Close the right end of a slotted air cylinder, 8 bar, -20 to 80 °C. Datum: barrel end face, middle of the base; x outward, y rearward, z up.

- Barrel: 52 mm square, 32 mm bore at z 32.
- Four M5 screws at y ±20.5, z 5.5 and 46.5: shank 15, head 8 × 15. The machine bolts to their heads, so these end flush outside.
- Piston: 23 mm nose stops at x 0 with 643 N; its 26.5 mm flange stops at x -6.
- Cushion tube on the bore axis: 10.04 mm press stub, 6.5 long, 6.5 bore.
- Needle: M6 × 0.5, 6.5 mm head, shuts a 4 mm edge; retaining ring 8 × 1.7.
- Sealing band: 9.2 wide, pressed with 200 N at x 15.8 onto a floor at z 47.35.
- Clamp block on top: M3 at x 10, y ±8.
- Far chamber's air: 6.5 mm way at y 8, z 10.5, O-ring 7 × 1.5.

Each chamber needs a side and a bottom G1/8 port. 1,200 yearly.

Drillings enter this piece from all six sides. At 1,200 a year a casting die would still leave all of them to machine, so I mill it from 6061-T6 and anodise it.

The screws set the thickness: 4.8 mm under a 15 mm head, with 0.2 mm to spare, makes 20 mm. A 31.8 mm spigot, 5.5 mm long, centres the cap and ends 0.5 mm short of the piston's flange. Its O-ring groove is 28.8 mm across at the floor, which squeezes a 2 mm cord by 20%. A 25 mm recess admits the nose, whose stop is the recess floor.

The near chamber's ports are high on the front and below; the far chamber's are low on the rear and below. They meet 6.5 mm drillings. When the tube shuts the main way, air leaves by a 3 mm bleed to the needle, low on the front. The rim over the needle's ring is staked, so the needle can't be screwed out. A dovetail channel in the top, running outward, takes the band's end.

The model, in build123d:

```python
"""Right cap."""

from math import radians, tan
from build123d import *

BORE = 32
SQUARE = 52
HALF = SQUARE / 2
CORNER_R = 2.5
CAP_T = 20
BORE_Z = 32
BOLT_SQUARE = 41
DRILL_POINT = 118
M3, M3_PITCH, M3_DRILL = 3, 0.5, 2.5
FINE = 6
FINE_DRILL = 5.5
PORT = 9.73
PORT_DRILL = 8.8
GALLERY_Y = 8
GALLERY_Z = 10.5
SEAT_W = 9
SEAT_EDGE_Z = BORE_Z + ((BORE / 2) ** 2 - (SEAT_W / 2) ** 2) ** 0.5
SPIGOT_D, SPIGOT_L, SPIGOT_LEAD_IN = BORE - 0.2, 5.5, 0.5
SPIGOT_GROOVE_D, SPIGOT_GROOVE_W, SPIGOT_GROOVE_X = 28.8, 2.6, -3.1
RECESS_D = 25
TUBE_SEAT_D, TUBE_SEAT_L, AIRWAY_D, AIRWAY_DEPTH = 10, 7.5, 6.5, 13.5
BOLT_COUNTERBORE = 8.5
BOLT_CLEAR, BOLT_SEAT_X = 5.5, 4.8
CHANNEL_W, CHANNEL_ANGLE = 10, 82  # dovetail for the band's end
RUNOUT_R, RUNOUT_L, RUNOUT_WALL = 1.5, 3, 1  # its straight mouth behind the spigot, and the wall between this and the O-ring's groove
RUNOUT_X = SPIGOT_GROOVE_X + SPIGOT_GROOVE_W / 2 + RUNOUT_WALL + RUNOUT_R
PORT_X, HIGH_PORT_Z, LOW_PORT_Z = CAP_T - 8.5, 34.5, 17.5
PORT_DEPTH, PORT_DRILL_DEPTH = 8, 10
OWN_PORT_X, GALLERY_PORT_X = CAP_T - 7, CAP_T - 13  # bottom ports
RISER_SHIFT, LOW_WAY_SHIFT = 1, 1.5  # cross drillings lie off their ports' axes: the riser opens into the needle's room, the left cap's low one stays clear of it
LOW_WAY_D = 5.5  # narrower in the left cap, where it passes the throttle
GALLERY_SEAT_D, GALLERY_SEAT_DEPTH = 10, 1.15
NEEDLE_X, NEEDLE_Z = CAP_T - 13, LOW_PORT_Z
RING_D = 8
RING_RECESS = 0.5
RING_RECESS_D = 9.2
RING_T = 1.7
STAKE = 0.5
RING_SEAT_DEPTH = RING_RECESS + RING_T
NEEDLE_BORE, NEEDLE_BORE_DEPTH, NEEDLE_TAP_DEPTH, NEEDLE_ROOM_DEPTH = 6.6, 7.1, 15.4, 21
THROTTLE_D, THROTTLE_DEPTH = 4, 27
BLEED_D, BLEED_Z, BLEED_DEPTH = 3, 20, 8
EDGE_BREAK = 0.3
BLOCK_SCREW_X, BLOCK_SCREW_Y = 10, 8
BLOCK_TAP_DEPTH = 6.6
BOLTS = [(y * BOLT_SQUARE / 2, HALF + z * BOLT_SQUARE / 2) for z in (1, -1) for y in (-1, 1)]


def point_length(d):
    """Length of a twist drill's point."""
    return d / 2 / tan(radians(DRILL_POINT / 2))


def aim(at, along):
    """Puts a piece's origin at a point, with its z along a direction."""
    return Plane(at, z_dir=along).location


def hole(at, along, d, depth, point=True, mouth=0):
    """The room that a drill leaves: full size to depth, with or without its point, and with a 45 degree mouth."""
    lip = [(d / 2 + mouth, 0), (d / 2, mouth)] if mouth else [(d / 2, 0)]
    with BuildPart(mode=Mode.PRIVATE) as room:
        with BuildSketch(Plane.XZ):
            Polygon((0, 0), *lip, (d / 2, depth), (0, depth + point_length(d) * point), align=None)
        revolve(axis=Axis.Z)
    return aim(at, along) * room.part


def tap_drill_depth(depth, pitch):
    return depth + 2 * pitch


def both_sides(half):
    """An outline that is symmetric about its first coordinate."""
    return half + [(-a, b) for a, b in reversed(half) if a]


def cap_ports(left):
    """Mouth and direction of a cap's G1/8 ports: high side, low side, bottom, and on the right cap the bottom port of the gallery."""
    ports = [((PORT_X, -HALF, HIGH_PORT_Z), (0, 1, 0)), ((PORT_X, HALF, LOW_PORT_Z), (0, -1, 0)), ((OWN_PORT_X, -GALLERY_Y, 0), (0, 0, 1))]
    return ports if left else ports + [((GALLERY_PORT_X, GALLERY_Y, 0), (0, 0, 1))]


def cap_airways(left):
    # Start, direction, diameter and depth of the drillings that carry the air
    ways = {
        "high": ((PORT_X, -HALF, HIGH_PORT_Z), (0, 1, 0), AIRWAY_D, HALF + 1),
        "riser": ((OWN_PORT_X - RISER_SHIFT, -GALLERY_Y, 0), (0, 0, 1), AIRWAY_D, HIGH_PORT_Z),
    }
    if left:  # the low port and the gallery both lead to this cap's own chamber
        ways["low"] = ((PORT_X + LOW_WAY_SHIFT, HALF, LOW_PORT_Z), (0, -1, 0), LOW_WAY_D, HALF + GALLERY_Y)
        ways["gallery"] = ((0, -GALLERY_Y, GALLERY_Z), (1, 0, 0), AIRWAY_D, OWN_PORT_X)
    else:  # the low port and the second bottom port lead through the gallery to the other chamber
        ways["low"] = ((PORT_X - RISER_SHIFT, HALF, LOW_PORT_Z), (0, -1, 0), AIRWAY_D, HALF - GALLERY_Y + 1)
        ways["gallery"] = ((0, GALLERY_Y, GALLERY_Z), (1, 0, 0), AIRWAY_D, GALLERY_PORT_X)
        ways["gallery riser"] = ((GALLERY_PORT_X + RISER_SHIFT, GALLERY_Y, 0), (0, 0, 1), AIRWAY_D, LOW_PORT_Z + 2)
    return ways


def ring_seat(staked):
    """The room for the needle ring, along z from the cap's side. Staking turns its rim down over the ring's chamfer."""
    r = RING_D / 2
    bored = [(r + EDGE_BREAK, 0), (r, EDGE_BREAK)]
    turned_down = [(RING_RECESS_D / 2, 0), (RING_RECESS_D / 2 - RING_RECESS, RING_RECESS), (r - STAKE, RING_RECESS), (r, RING_RECESS + STAKE)]
    with BuildPart(mode=Mode.PRIVATE) as room:
        with BuildSketch(Plane.XZ):
            Polygon((0, 0), *(turned_down if staked else bored), (r, RING_SEAT_DEPTH), (0, RING_SEAT_DEPTH), align=None)
        revolve(axis=Axis.Z)
    return room.part


left = False
staked = True  # the cap once its needle ring is in; mill it to False, which leaves the 8 mm seat open for the ring

spigot_r, groove_r = SPIGOT_D / 2, SPIGOT_GROOVE_D / 2
groove_from, groove_to = SPIGOT_GROOVE_X - SPIGOT_GROOVE_W / 2, SPIGOT_GROOVE_X + SPIGOT_GROOVE_W / 2
channel_top = CHANNEL_W / 2 - (SQUARE - SEAT_EDGE_Z) / tan(radians(CHANNEL_ANGLE))
with BuildPart() as cap:
    with BuildSketch(Plane.YZ):
        with Locations((0, HALF)):
            RectangleRounded(SQUARE, SQUARE, CORNER_R)
    extrude(amount=CAP_T)
    chamfer(cap.faces().sort_by(Axis.X)[-1].edges(), EDGE_BREAK)
    # Channel for the band's end
    with BuildSketch(Plane.YZ):
        Polygon(*both_sides([(CHANNEL_W / 2, SEAT_EDGE_Z), (channel_top, SQUARE)]), align=None)
    extrude(amount=CAP_T, mode=Mode.SUBTRACT)
    # Spigot with its O-ring groove, round the recess for the piston's nose
    with BuildSketch(Plane.XY.offset(BORE_Z)):
        Polygon((0, RECESS_D / 2), (0, spigot_r), (groove_to, spigot_r), (groove_to, groove_r), (groove_from, groove_r), (groove_from, spigot_r),
                (SPIGOT_LEAD_IN - SPIGOT_L, spigot_r), (-SPIGOT_L, spigot_r - SPIGOT_LEAD_IN), (-SPIGOT_L, RECESS_D / 2), align=None)
    revolve(axis=Axis((0, 0, BORE_Z), (1, 0, 0)))
    with BuildSketch(Plane.XY.offset(SEAT_EDGE_Z)):
        with Locations(((RUNOUT_X + RUNOUT_L) / 2, 0)):
            RectangleRounded(RUNOUT_L - RUNOUT_X + 2 * RUNOUT_R, CHANNEL_W, RUNOUT_R)
    extrude(amount=SQUARE - SEAT_EDGE_Z, mode=Mode.SUBTRACT)
    holes = [
        hole((0, 0, BORE_Z), (1, 0, 0), TUBE_SEAT_D, TUBE_SEAT_L, point=False, mouth=EDGE_BREAK),
        hole((0, 0, BORE_Z), (1, 0, 0), AIRWAY_D, AIRWAY_DEPTH),
        hole((-SPIGOT_L, 0, BLEED_Z), (1, 0, 0), BLEED_D, SPIGOT_L + BLEED_DEPTH),
        hole(cap_airways(left)["gallery"][0], (1, 0, 0), GALLERY_SEAT_D, GALLERY_SEAT_DEPTH, point=False),
    ]
    # Cap screws and the clamp block's screws
    for y, z in BOLTS:
        holes.append(hole((CAP_T, y, z), (-1, 0, 0), BOLT_COUNTERBORE, CAP_T - BOLT_SEAT_X, point=False, mouth=EDGE_BREAK))
        holes.append(hole((CAP_T, y, z), (-1, 0, 0), BOLT_CLEAR, CAP_T, point=False))
    for side in (-1, 1):
        mouth = (BLOCK_SCREW_X, side * BLOCK_SCREW_Y, SQUARE)
        holes.append(hole(mouth, (0, 0, -1), M3, BLOCK_TAP_DEPTH, point=False, mouth=EDGE_BREAK))
        holes.append(hole(mouth, (0, 0, -1), M3_DRILL, tap_drill_depth(BLOCK_TAP_DEPTH, M3_PITCH)))
    # Ports and airways
    for mouth, along in cap_ports(left):
        holes.append(hole(mouth, along, PORT, PORT_DEPTH, point=False, mouth=EDGE_BREAK))
        holes.append(hole(mouth, along, PORT_DRILL, PORT_DRILL_DEPTH, point=False))
    holes += [hole(*way) for way in cap_airways(left).values()]
    # Cushion needle: ring seat, seal bore, thread, room and throttle
    mouth, along = (NEEDLE_X, -HALF, NEEDLE_Z), (0, 1, 0)
    holes += [
        aim(mouth, along) * ring_seat(staked),
        hole(mouth, along, NEEDLE_BORE, NEEDLE_BORE_DEPTH, point=False),
        hole((NEEDLE_X, RING_SEAT_DEPTH - HALF, NEEDLE_Z), along, NEEDLE_BORE, RING_T, point=False, mouth=EDGE_BREAK),
        hole(mouth, along, FINE, NEEDLE_TAP_DEPTH, point=False),
        hole(mouth, along, FINE_DRILL, NEEDLE_ROOM_DEPTH),
        hole(mouth, along, THROTTLE_D, THROTTLE_DEPTH),
    ]
    for room in holes:
        add(room, mode=Mode.SUBTRACT)

result = cap.part
```
